This is the wetted body of an air-operated poppet valve that starts and stops an acid delivery. Heights are from the mounting board; the flow runs along x, and the poppet's axis is x = 0.
- Stands on a 10 mm base plate. Four M8 tie screws on an 80 mm square clamp the stack.
- Pipe fittings: G1, thread 15 long, on an axis at height 30, shoulders 100 apart.
- The poppet, 28 in diameter, shuts at height 53 on a ring up to 27 wide and rises 5.5.
- The barrel above rests at height 79. Its 65.8 mm foot reaches 5.8 below that and carries a 63 x 2 O-ring.
- Two G3/8 side ports: a drain from before the seat, and a relief from behind it.
- 50 l/min through at least 300 mm²; 7 bar; hydrofluoric and hydrochloric acid, peroxide; no metal.
- 60 a year.

High-purity acid and a soft, tight seat both point to PTFE. It can't be injection moulded, so I mill the body from a block 100 x 96 and 69 high.

The seat bore is 22: with 5.5 lift the gap round the poppet, π x 22 x 5.5 = 380 mm², equals the bore. Acid comes up through the seat into a 56 mm chamber whose floor lies 3 mm below the seat. From there a curved slot, 13 wide over 70°, drops to the outlet. Its 466 mm² keeps it from being the bottleneck.

The drain meets the bore under the seat and the relief meets the outlet behind it, 21 mm off the axis, so each serves its own side when the valve is shut.

The barrel's foot enters a 66 mm recess 6 deep with a 1 mm lead-in for the O-ring. The thinnest outer wall is under the G1 threads, where 3.4 mm of PTFE remains; the base plate backs it.

The model, in build123d:

```python
"""Transfer body."""

import math
from types import SimpleNamespace as Sizes
from build123d import *

PORT_H = 30
G14, G38, G1 = (13.157, 1.337), (16.662, 1.337), (33.249, 2.309)  # ISO 228
M5 = (5, 0.8)
M6 = (6, 1)
M8 = (8, 1.25)
M10 = (10, 1.5)
PIPE_TAP_DRILLS, PORT_L = {G14: 11.8, G38: 15, G1: 30.5}, {G14: 14.5, G38: 13, G1: 20}
RUN_OUT = 2  # pitches of drilled hole under a thread
POINT, POINTED_TO = 0.3, 25  # a drill's point over its diameter; larger drills are flat
CLEAR = {3: 3.4, 4: 4.5, 5: 5.5, 8: 9, 10: 11}
SMALL = Sizes(length=60, side=56, feet=(0,), port=G38, bore=10, floor=40, seat=42, seat_d=14, chamber=30, top=62, way=(7, 50, 29), rim=40, lift=2.5,
              bellows=Sizes(d=30, folds=10, leaf=0.9, wall=1.5, gap=1.2), nut=(8, 4.7), nut_pocket=(10, 2.5),
              stem=14, stud=M6, stud_l=8, piston=44, guide=120, room=6, piston_h=8, spigot=0, cap=(48, 1.5), head=152, spring=(28, 4, 38), tie=M5, tie_l=120, tie_pitch=46, washer=0)
LARGE = Sizes(length=100, side=96, feet=(-42, 42), port=G1, bore=22, floor=50, seat=53, seat_d=28, chamber=56, top=79, way=(13, 70, 22), rim=66, lift=5.5,
              bellows=Sizes(d=46, folds=16, leaf=1.25, wall=2, gap=1.5), nut=(13, 6.8), nut_pocket=(16, 3.5),
              stem=24, stud=M10, stud_l=12, piston=80, guide=185, room=6, piston_h=14, spigot=0, cap=(85, 1.5), head=239, spring=(60, 8, 74), tie=M8, tie_l=200, tie_pitch=80, washer=1.6)
BASE_T = 10
RIM_T = 6
RIM_LEAD_IN = 1
OVERFLOW_X = (LARGE.seat_d + LARGE.chamber) / 4
CUT = Mode.SUBTRACT
HERE = ((0, 0),)
UP, DOWN, FORE, AFT, TO_LEFT, TO_RIGHT = (0, 0, 1), (0, 0, -1), (0, -1, 0), (0, 1, 0), (-1, 0, 0), (1, 0, 0)


def rod(d, start, end, at=HERE, mode=Mode.ADD, plane=Plane.XY):
    """Round bosses or holes between two heights over a plane."""
    with BuildSketch(plane.offset(start)) as section:
        with Locations(*at):
            Circle(d / 2)
    extrude(section.sketch, end - start, dir=plane.z_dir, mode=mode)


def slab(w, h, start, end, at=HERE, r=0, mode=Mode.ADD, plane=Plane.XY):
    """Rectangular pads or pockets with corner radius r."""
    with BuildSketch(plane.offset(start)) as section:
        with Locations(*at):
            RectangleRounded(w, h, r) if r else Rectangle(w, h)
    extrude(section.sketch, end - start, dir=plane.z_dir, mode=mode)


def minor(size):
    """The bored core of an inside thread."""
    return round(size[0] - size[1], 1)


def tap_drill(size):
    return PIPE_TAP_DRILLS.get(size, minor(size))


def holes(size, depth, mouths, out=UP, end="point", core=tap_drill):
    """Like holes of a diameter or a thread, with their mouths on a face that looks along out. They end in the drill's "point", "flat" or go "through"."""
    thread = size if isinstance(size, tuple) else None
    d = core(size) if thread else size
    run_out = math.ceil(RUN_OUT * thread[1]) if thread and end != "through" else 0
    return Sizes(d=d, depth=depth + run_out, thread=thread, thread_l=depth, mouths=mouths, out=out, end="flat" if d > POINTED_TO else end)


def drill(*patterns):
    for hole in patterns:
        for mouth in hole.mouths:
            face = Plane(mouth, z_dir=hole.out)
            rod(hole.d, -hole.depth, 0, mode=CUT, plane=face)
            if hole.thread:
                rod(hole.thread[0], -hole.thread_l, 0, mode=CUT, plane=face)
            if hole.end == "point":
                with Locations(face.offset(-hole.depth)):
                    Cone(0, hole.d / 2, POINT * hole.d, align=(Align.CENTER, Align.CENTER, Align.MAX), mode=CUT)


def level(z, places=HERE):
    return [(x, y, z) for x, y in places]


def corners(w, h, at=(0, 0)):
    return [(at[0] + sx * w / 2, at[1] + sy * h / 2) for sx in (-1, 1) for sy in (-1, 1)]


def rim_seat(v):
    return v.top - RIM_T


def ties(v):
    return corners(v.tie_pitch, v.tie_pitch)


def gutter_r(v):
    return (v.seat_d + v.chamber) / 4


def outlet_way(v):
    """The slot from the gutter round the seat down to the outlet."""
    w, arc, _ = v.way
    with BuildSketch(Plane.XY.offset(v.floor)) as slot:
        SlotArc(CenterArc((0, 0), gutter_r(v), -arc / 2, arc), w)
    return slot.sketch


def valve_body_holes(v):
    half = v.length / 2
    inlet, outlet, drain, overflow = [(-half, 0, PORT_H)], [(half, 0, PORT_H)], [(0, v.side / 2, PORT_H)], [(OVERFLOW_X, -v.side / 2, PORT_H)]
    branches = [hole for mouth, out in ((drain, AFT), (overflow, FORE)) if v is LARGE  # before the seat, and behind it
                for hole in (holes(G38, PORT_L[G38], mouth, out), holes(SMALL.bore - 0.5, v.side / 2, mouth, out))]
    return [holes(v.bore, v.seat - PORT_H + v.bore / 2, level(v.seat), end="flat"), holes(CLEAR[v.tie[0]], v.top - BASE_T, level(v.top, ties(v)), end="through"),
            holes(v.port, PORT_L[v.port], inlet, TO_LEFT), holes(v.bore - 0.5, half, inlet, TO_LEFT),
            holes(v.port, PORT_L[v.port], outlet, TO_RIGHT), holes(v.bore, half - gutter_r(v), outlet, TO_RIGHT, "flat"), *branches]


v = LARGE

with BuildPart() as body:
    slab(v.length, v.side, BASE_T, v.top)
    rod(v.rim, rim_seat(v), v.top, mode=CUT)
    chamfer(body.faces().sort_by(Axis.Z)[-1].edges().filter_by(GeomType.CIRCLE), RIM_LEAD_IN)
    rod(v.chamber, v.floor, v.top, mode=CUT)
    rod(v.seat_d, v.floor, v.seat)
    extrude(outlet_way(v), v.floor - v.way[2], dir=DOWN, mode=CUT)
    drill(*valve_body_holes(v))

result = body.part
```
